A robot that climbs pool walls works at any angle, and its battery must not shift. This part holds the pack down in the dry box. Datum: midway between two screw bosses, in the plane of their tops (mm).

- Bosses for ST3.5 screws: 69 to the left and 69 to the right.
- Pack: 112 wide between them, 38 deep, 610 g. Its top is 59.7 above the datum. The box's own ribs locate its lower part to the front and the rear, but not sideways.
- A foam pad, 3 thick and 24 deep, lies on the pack and is to be squeezed to 2.2. A second one like it lies under the pack, squeezed as much.
- A motor hangs above the pack; its tail is 71 over the datum.
- Load: the pack's weight in any attitude, 6 N, and the pad's push.
- Screws are driven from above, before the motor comes in.
- Annual need: 30,000.

A strap in the shape of a top hat does this with two screws. At its ends its underside lies 59.7 + 2.2 = 61.9 mm above the bosses, which sets the pad's squeeze without any adjustment as long as the pad's push leaves the top straight. With a wall of 2.5 mm its top is at 64.4 mm, and the two ribs on it end at 68.4 mm, 2.6 mm below the motor.

The strap is 28 mm wide at its feet and covers the 24 mm pad. Its legs start 0.2 mm from the pack's sides at the top, so they also steady it sideways, and spread by 2 mm toward the feet so that the strap leaves its mould. At the feet they stand 2.2 mm off, so low down only the grip of the two pads keeps the pack from sliding sideways; that has to be tested too.

Upside down, the pack puts 6 N on a span of 112 mm. Even as a freely supported beam the top sees only 6 × 112 / 8 = 84 N mm from it, about 2 MPa at the tips of its ribs. The pad's push comes on top and has to be tested. Plain ABS leaves room for it in a dry box, and moulding gives the height, the legs and both 3.9 mm screw holes in one step.

What a plain top lacks is stiffness. The same 6 N bend it by 1.4 mm as a freely supported beam, and still by over 0.5 mm with its ends held by the legs, while the pad is squeezed by only 0.8 mm. Such a top bows away and does not hold the pad at 2.2 mm. So this one has a rib along each long edge, 2 mm wide and 4 mm high. That makes it over five times as stiff, 0.25 mm at 6 N even with free ends. The pad must be soft as well: its designer is asked for about 10 N at 2.2 mm, which is enough against the pack's 6 N. But those 10 N bear on the top all the time, and bend even the ribbed one by 0.25 × 10 / 6 = 0.4 mm with free ends, or 0.3 mm with its ends held by the legs. So the top is also moulded with its middle 0.35 mm lower than its ends. The pad's push then straightens it, and upside down the pack's weight adds no more than 0.25 mm. The ribs' tips are moulded level, so the two together lift their middle by at most 0.4 + 0.25 = 0.65 mm, which still leaves 1.9 mm to the motor.

CAD program (FreeCAD, mm):

```python
"""Battery clamp. A top hat over the pack; its origin lies between its feet."""

import math
import FreeCAD as App
import Part
from FreeCAD import Vector

WALL = 2.5  # skin
DRAFT = 1.0
FINE = 0.6  # draft of ribs, bosses and bores
SIDES = (1, -1)  # left, right
FIX = {2.2: (1.75, 2.4, 4.6), 2.9: (2.3, 3.2, 6.2), 3.5: (2.8, 3.9, 7.4), 4.2: (3.35, 4.6, 8.8)}
BOX_WALL = 3.5
BOX_Z = 33
MOUNT_Z = 47
BATTERY = (112, 38, 68)
PAD_THICK = 3
BATTERY_Z = BOX_Z + BOX_WALL + PAD_THICK - 0.8  # the pad is squeezed by a quarter
CLAMP_WIDE, CLAMP_SCREW_X = 28, 69
CLAMP_RIB, CLAMP_DROP = (2, 4), 0.35  # a rib: wide, high; the top's middle is moulded lower by the drop, and the pad's push straightens it


def lean(length, degrees=FINE):
    return length * math.tan(math.radians(degrees))


def polygon(points):
    """A closed wire through the points."""
    return Part.makePolygon([Vector(*p) for p in points + points[:1]])


def rectangle(x0, x1, y0, y1, z):
    return polygon([(x0, y0, z), (x1, y0, z), (x1, y1, z), (x0, y1, z)])


def rib(x0, x1, y0, y1, root, tip, draft=FINE):
    """A drafted block with that plan at its root; a negative draft widens it."""
    (x0, x1), (y0, y1), d = sorted((x0, x1)), sorted((y0, y1)), lean(abs(tip - root), draft)
    return Part.makeLoft([rectangle(x0, x1, y0, y1, root), rectangle(x0 + d, x1 - d, y0 + d, y1 - d, tip)], True, True)


def clearance(screw, z0, z1):
    return Part.makeCylinder(FIX[screw][1] / 2, z1 - z0, Vector(0, 0, z0))


def offset_line(points, by):
    """An open run of points, moved square to itself, to its left."""
    run = [Vector(x, y, 0) for x, y in points]
    lefts = [Vector(-w.y, w.x, 0) for w in ((b - a).normalize() for a, b in zip(run, run[1:]))]
    pairs = zip([lefts[0], *lefts], [*lefts, lefts[-1]])
    moved = [p + (a + b) * (by / (1 + a.dot(b))) for p, (a, b) in zip(run, pairs)]
    return [(p.x, p.y) for p in moved]


def clamp_line():
    """The underside (x, z) of the battery clamp."""
    top, inner = BATTERY_Z + BATTERY[2] + PAD_THICK - 0.8 - MOUNT_Z, BATTERY[0] / 2 + 0.2
    return [(CLAMP_SCREW_X + 6, 0), (inner + 2, 0), (inner, top), (0, top - CLAMP_DROP), (-inner, top), (-inner - 2, 0), (-CLAMP_SCREW_X - 6, 0)]


line = clamp_line()
inner, top = line[2]
edge = CLAMP_WIDE / 2 - 0.1 - lean(top + WALL, DRAFT)  # the drafted strap's half width at its top

profile = polygon([(x, -CLAMP_WIDE / 2, z) for x, z in line + offset_line(line, -WALL)[::-1]])
part = Part.Face(profile).extrude(Vector(0, CLAMP_WIDE, 0))
ribs = [rib(-inner - 2, inner + 2, s * (edge - CLAMP_RIB[0]), s * (edge + 0.5), top + 1, top + WALL + CLAMP_RIB[1]) for s in SIDES]
part = part.multiFuse(ribs).removeSplitter()  # they stiffen the top; the next line trims them flush
part = part.common(rib(-90, 90, -CLAMP_WIDE / 2 + 0.1, CLAMP_WIDE / 2 - 0.1, 0, BATTERY[2] + 2, draft=DRAFT))
for side in SIDES:
    part = part.cut(clearance(3.5, 0, WALL).translated(Vector(side * CLAMP_SCREW_X, 0, 0)))

result = part
Part.show(result)
```
